- 1,500 a year, for the rear end of a roughness tester's removable drive unit. It holds the electrical socket, gives the latch its hold, and rests on the work.
- Heights from the work, widths from the middle plane, in mm.
- Frame end in front of it: M2 threads at ±7.6, heights 4 and 23; M3 threads at ±7.5, height 12.5, by which a stand can hold the undocked drive from behind.
- Sleeve round the frame: 22 wide, from 0.5 to 26.9 high; it must stay off the work.
- Socket at height 17.5: M8 x 0.75 body with side flats 7 apart, flange 10 x 1, nut 2 thick. The mating plug stops 0.3 behind the outer face.
- Latch: an arm up to 7 wide, its top at 9. Its tooth hooks 0.8 down over an edge at 6.2, 3 in front of the outer face, and lifts 0.8 to release.
- Tunnel: 23.4 wide, roof at 27.3; its end stops the outer face.

Three things pass through this plate at fixed heights, so I mill outline, holes and seats from one piece of 6061 and anodise it. The latch's reach sets the thickness of 3 mm.

The socket's flange lies in a round seat 1 mm deep. It ends flush, so it can't strike the plug 0.3 mm away or hold the plate off a stand. The 2 mm left below is clamped by the nut. The hole is 7.05 mm across the flats, which keeps the socket from turning.

The latch window is 9.6 mm wide with 1.1 mm corners. That leaves a straight sill of 7.4 mm, enough for the whole tooth. It reaches up to 10.6 mm, 0.8 mm above the lifted arm. A 0.4 mm chamfer on its outer edge helps the tooth climb in as the drive docks.

The stand's M3 screws pass through 3.4 mm holes into the frame, so the plate is only squeezed. The M2 heads are countersunk to keep the outer face flat. At 23 x 27 mm the plate holds the sleeve 0.5 mm off the work.

The model, in CadQuery:

```python
"""Rear plate."""

import cadquery as cq

DRIVE_W = 23
DRIVE_H = 27
PLATE_T = 3
CASE_R = 1.5
END_SCREW_Y = 7.6
END_SCREW_ZS = (4, 23)
END_HOLE = 2.2
END_SINK = 4.48
STAND_PITCH, STAND_Z, STAND_HOLE = 15, 12.5, 3.4  # two ISO 261 M3 in the rear end take the undocked drive on a stand
DOCK_Z = 17.5
DOCK_THREAD = 8
DOCK_PLAY = 0.1
SOCKET_FLANGE_D = 10
SOCKET_FLANGE_T = 1
SOCKET_FLATS = 7
SOCKET_HOLE_R = 2.2
LATCH_W, LATCH_Z, LATCH_R = 9.6, (6.2, 10.6), 1.1  # its window in the rear plate
CHAMFER = 0.2
LEAD_IN = 0.4  # chamfer on the outer edge of the latch window
BOND = 0.05  # the socket's hole is so much larger than its body, across the flats and in height


def both(half):
    return -half, half


def rounded_block(width, height, radius, z):
    return (
        cq.Workplane("YZ", origin=(0, 0, z))
        .rect(width, height)
        .extrude(PLATE_T)
        .edges("|X")
        .fillet(radius)
    )


END_SCREWS = [(y, z) for y in both(END_SCREW_Y) for z in END_SCREW_ZS]
STAND_SCREWS = [(y, STAND_Z) for y in both(STAND_PITCH / 2)]


def end_plate():
    """Its outer face lies at x = 0 and looks toward -x."""
    return (
        rounded_block(DRIVE_W, DRIVE_H, CASE_R, DRIVE_H / 2)
        .faces("<X")
        .chamfer(CHAMFER)
        .faces("<X")
        .workplane(origin=(0, 0, 0))
        .pushPoints(END_SCREWS)
        .cskHole(END_HOLE, END_SINK, 90)  # ISO 10642 M2
    )


def latch_window():
    return rounded_block(LATCH_W, LATCH_Z[1] - LATCH_Z[0], LATCH_R, sum(LATCH_Z) / 2)


def socket_hole():
    return rounded_block(SOCKET_FLATS + BOND, DOCK_THREAD + BOND, SOCKET_HOLE_R, DOCK_Z)


window_rim = cq.selectors.BoxSelector(
    (-0.1, -LATCH_W / 2 - 0.1, LATCH_Z[0] - 0.1),
    (0.1, LATCH_W / 2 + 0.1, LATCH_Z[1] + 0.1),
)
socket_flange = (
    cq.Workplane("YZ", origin=(0, 0, DOCK_Z))
    .circle(SOCKET_FLANGE_D / 2 + DOCK_PLAY)
    .extrude(SOCKET_FLANGE_T)
)
stand_holes = (
    cq.Workplane("YZ")
    .pushPoints(STAND_SCREWS)
    .circle(STAND_HOLE / 2)
    .extrude(PLATE_T)
)

plate = end_plate().cut(latch_window()).edges(window_rim).chamfer(LEAD_IN)
plate = plate.cut(socket_hole()).cut(socket_flange).cut(stand_holes)

result = plate
```
